- Links a wheel axle to the gear train in the side wall of a crawler, so that front and rear wheels turn at one speed.
- Axle: 15 mm seat with a 5 × 5 × 10 mm round-ended key. The gear slides on against a shoulder; a shim holds it from behind.
- Mating idler: module 1.5, 44 teeth, 20° pressure angle, 10 mm face, 66 mm centre distance, ratio 1:1.
- Room: a greased pocket of 36 mm radius about the axle and 13 mm deep.
- Torque 18 N·m at peak, either way, at 46 rpm. Dry gas, no water.
- Mass counts, since two people carry the crawler.
- The shop can hob but would have to send gears out for hardening and grinding. 600 a year.

A 1:1 ratio at 66 mm centres gives 44 teeth of module 1.5. The tip diameter is 69 mm, which leaves 1.5 mm to the pocket wall.

At peak the tooth force is 18/0.033 = 545 N. Over a 10 mm face, with a form factor of 0.4, bending is 545/(10 × 1.5 × 0.4) = 91 MPa. 42CrMo4 bar as sold, at about 30 HRC, takes that without later hardening, so nothing distorts after cutting. Blank and bore are turned in one chucking, and the teeth are then hobbed with the blank on a close-fitting arbor through the bore, which keeps them true to it.

The key is the tighter spot. Its straight flank is about 5 mm long and stands 2 mm into the gear: 2,400 N there gives about 240 MPa. That is acceptable as a rare peak, not as a steady load.

Six 12 mm windows on a 22 mm radius take out about 50 g. The keyway lies between two of them, so the hub stays whole around it.

CAD program (build123d, mm):

```python
"""Axle gear."""

from functools import cache
from math import acos, cos, pi, radians, sin, tan
from build123d import *

UP = (0, 0, 1)
RIGHT = (1, 0, 0)
AHEAD = (0, 1, 0)
SIDES = (-1, 1)
UNDER = (Align.CENTER, Align.CENTER, Align.MAX)
LEAD_IN = 0.4
SLIP = 0.03
MODULE, TEETH, BACKLASH = 1.5, 44, 0.12
GEAR_W = 10
GEAR_WINDOW = 12
GEAR_WINDOW_R = 22
B6002 = (15, 32, 9, 20.4)
GEAR_KEY = (5, 47.5, 10)


def facing(point, way, x=None):
    """The plane at a point whose normal is way."""
    return Plane(point, x_dir=x or (AHEAD if abs(Vector(way).X) > 0.99 else UP if abs(Vector(way).X) > 0.01 else RIGHT), z_dir=way)


def at(point, way=UP, x=None):
    return facing(point, way, x).location


def circle_of(d, angles=(45, 135, 225, 315)):
    return [(d / 2 * cos(radians(a)), d / 2 * sin(radians(a))) for a in angles]


def holes(points, way, d, depth, lead=0):
    """Holes sunk into the face that looks along way."""
    with Locations(*[at(p, way) for p in points]):
        Cylinder(d / 2, depth, align=UNDER, mode=Mode.SUBTRACT)
        if lead:
            Cone(d / 2, d / 2 + lead, lead, align=UNDER, mode=Mode.SUBTRACT)


def keyway_reach(bore, width):
    return round(bore / 2 + 0.4 * width + 0.3, 1)


def keyway(bore, width, start, length):
    with Locations((0, 0, start)):
        Box(keyway_reach(bore, width), width, length, align=(Align.MIN, Align.CENTER, Align.MIN), mode=Mode.SUBTRACT)


def half_tooth(module, teeth, backlash, radius):
    """Half the angle that a 20 degree involute tooth takes up at a radius."""
    pitch, pressure = module * teeth / 2, radians(20)
    roll = acos(min(1, pitch * cos(pressure) / radius))
    return pi / 2 / teeth - backlash / 2 / pitch + tan(pressure) - pressure - tan(roll) + roll


@cache
def spur_outline(module, teeth, backlash):
    """Involute teeth, the first on +x."""
    pitch = module * teeth / 2
    tip, root = pitch + module, pitch - 1.25 * module
    foot = max(pitch * cos(radians(20)), root + 0.35 * module)
    flank = [(r, half_tooth(module, teeth, backlash, r)) for r in (foot, (foot + tip) / 2, tip)]
    hollow = [(root, flank[0][1] + 0.3 * module / root), (root + 0.12 * module, flank[0][1] + 0.08 * module / root), flank[0]]
    step = 2 * pi / teeth
    tooth = [*([(r, s * a) for r, a in arc] for arc in (hollow, flank) for s in SIDES), [(tip, s * flank[2][1]) for s in (-1, 0, 1)],
             [(root, hollow[0][1]), (root, step / 2), (root, step - hollow[0][1])]]
    arcs = [Edge.make_three_point_arc(*[(r * cos(k * step + a), r * sin(k * step + a)) for r, a in arc]) for k in range(teeth) for arc in tooth]
    return Face(Wire.combine(arcs)[0])


def spur_teeth(module, teeth, backlash, start, width):
    extrude(Plane.XY.offset(start) * spur_outline(module, teeth, backlash), width, dir=UP)


def gear_windows():
    holes([(x, y, GEAR_W) for x, y in circle_of(2 * GEAR_WINDOW_R, range(30, 360, 60))], UP, GEAR_WINDOW, GEAR_W)


with BuildPart() as gear:
    spur_teeth(MODULE, TEETH, BACKLASH, 0, GEAR_W)
    holes([(0, 0, GEAR_W)], UP, B6002[0] + SLIP, GEAR_W, LEAD_IN)
    keyway(B6002[0], GEAR_KEY[0], 0, GEAR_W)
    gear_windows()

result = gear.part
```
